An omni wheel rolls forward like any wheel and sideways on small free rollers round its rim. This part is the soft running body of one roller.

- Wheel diameter over the rollers: 260 mm. It must run round without bumps.
- Two rows of six rollers, the second turned by 30 degrees. Each roller's axis lies 112 mm from the wheel's centre, square to the radius.
- The bay for a roller is 84.6 mm long.
- The body sits on a rigid plastic core, 12 mm outside and 84 mm long, that turns on a pin.
- Load: 1.2 kN a wheel at rest and 2.4 kN over sills, at times all on one roller.
- Painted concrete and steel floors.
- 48 a year.

For a smooth run the roller's outline must lie on the wheel's own circle. Its profile is therefore an arc of 130 mm radius, which gives a barrel 36 mm across in the middle and 22.7 mm at the ends.

Two staggered rows ask each roller to cover 30 degrees. At 82 mm long it covers 2 × asin(41 / 130) = 36.8 degrees, so the next roller touches down before this one leaves. The length also keeps the soft ends clear of the bay, and the core's ends take any rubbing.

I turn it from TPU rod in one chucking, as 48 a year don't justify a mould. The 12 mm bore is glued to the core. The wall is 12 mm thick in the middle and still 5.4 mm at the ends.

CAD program (CadQuery, mm):

```python
"""Omni roller. A barrel whose crown lies on the wheel's circle."""

import math
import cadquery as cq

OMNI_D = 260
ROLLER_D = 36
ROLLER_L = 82
ROLLER_CORE_D = 12
ROLLER_AXIS_R = (OMNI_D - ROLLER_D) / 2

half = ROLLER_L / 2
end = math.sqrt((OMNI_D / 2) ** 2 - half ** 2) - ROLLER_AXIS_R
roller = (
    cq.Workplane("XZ")
    .moveTo(end, -half)
    .threePointArc((ROLLER_D / 2, 0), (end, half))
    .lineTo(ROLLER_CORE_D / 2, half)
    .lineTo(ROLLER_CORE_D / 2, -half)
    .close()
    .revolve(360, (0, 0), (0, 1))
)

result = roller
```
